Seven switches sit under the control panel of a laboratory pump, and this part has to cover them, show where to press, and keep drips and 70% ethanol out of their 4.4 mm openings; 3,000 are needed a year. It lies in a recess 0.5 mm deep and 110.4 mm wide, which starts 1.3 mm above the panel's foot and ends at 67.7 mm at the sides and 76.2 mm in the middle. Measured from the panel's middle and foot, the switch plungers are at (0, 16.5), (±18.5, 16.5), (±38.5, 27.5) and (±38.5, 44.5); each ends 0.5 mm above the recess floor and moves 0.25 mm at 1.6 N, while a 63 x 26 mm display shows through a loose clear pane, 68 x 31 mm and flush with that floor, both centred at (0, 41).

One unbroken film over all seven switches leaves no gap for liquid, and at 0.254 mm it is thin enough to give under a finger. PET withstands ethanol and can be hot embossed. The outline and the display opening are die-cut afterwards with a steel-rule die; a router would lift and tear so thin a film and smear its adhesive.

The film is 0.2 mm smaller than the recess all round and lies 0.25 mm below the panel's surface, so a wiping cloth passes over its edge. Each key is embossed 0.55 mm high. The plungers end 0.5 mm above the floor, so a flat film would rest on them; the raised key clears them by 0.05 mm.

The keys are 14 x 12 mm on top and 0.55 mm larger at the foot. That leaves at least 3.2 mm of flat film between a key and the display opening for adhesive. The opening is 56 x 16.5 mm, so the film hides the display's edges and overlaps the loose pane by 6 mm or more on every side, which holds the pane down.

The model, in FreeCAD:

```python
"""Keypad. Adhesive film with seven embossed keys."""

import FreeCAD as App
import Part
from FreeCAD import Vector


def pair(x, *rest):
    return [(-x, *rest), (x, *rest)]


FILM_HALF = 55
FILM_V = (1.5, 67.5, 76)
FILM_T = 0.254
KEYS = [(18.5, 16.5), (0, 16.5), (-18.5, 16.5), *pair(38.5, 27.5), *pair(38.5, 44.5)]
KEY_W, KEY_H, KEY_R, KEY_RISE = 14, 12, 4.5, 0.55
WINDOW_W = 56
WINDOW_H = 16.5
WINDOW_V = 41


def rounded_rectangle(width, height, radius, z=0):
    x, y = width / 2, height / 2
    i, j = x - radius, y - radius
    up = Vector(0, 0, 1)
    return Part.Wire([
        Part.makeLine(Vector(-i, -y, z), Vector(i, -y, z)),
        Part.makeCircle(radius, Vector(i, -j, z), up, 270, 360),
        Part.makeLine(Vector(x, -j, z), Vector(x, j, z)),
        Part.makeCircle(radius, Vector(i, j, z), up, 0, 90),
        Part.makeLine(Vector(i, y, z), Vector(-i, y, z)),
        Part.makeCircle(radius, Vector(-i, j, z), up, 90, 180),
        Part.makeLine(Vector(-x, j, z), Vector(-x, -j, z)),
        Part.makeCircle(radius, Vector(-i, -j, z), up, 180, 270),
    ])


def film_blank():
    foot, corner, crown = FILM_V
    half = FILM_HALF
    sides = Part.makePolygon([
        Vector(-half, corner, 0),
        Vector(-half, foot, 0),
        Vector(half, foot, 0),
        Vector(half, corner, 0),
    ])
    top = Part.Arc(Vector(half, corner, 0), Vector(0, crown, 0), Vector(-half, corner, 0))
    outline = Part.Wire(sides.Edges + [top.toShape()])
    film = Part.Face(outline).extrude(Vector(0, 0, FILM_T))
    corners = [e for e in film.Edges if abs(e.CenterOfMass.z - FILM_T / 2) < 1e-4]
    return film.makeFillet(5.5, corners)


def key_pillow():
    sections = []
    for z, grow in ((0, KEY_RISE / 2), (KEY_RISE, 0)):
        sections.append(rounded_rectangle(KEY_W + 2 * grow, KEY_H + 2 * grow, KEY_R + grow, z))
    return Part.makeLoft(sections, True)


film, pillow = film_blank(), key_pillow()
keypad = film.multiFuse([pillow.translated(Vector(x, v, FILM_T)) for x, v in KEYS])
keypad = keypad.cut([pillow.translated(Vector(x, v, 0)) for x, v in KEYS])

window = Part.Face(rounded_rectangle(WINDOW_W, WINDOW_H, 1)).extrude(Vector(0, 0, FILM_T))
keypad = keypad.cut(window.translated(Vector(0, WINDOW_V, 0)))

result = keypad.removeSplitter()
Part.show(result)
```
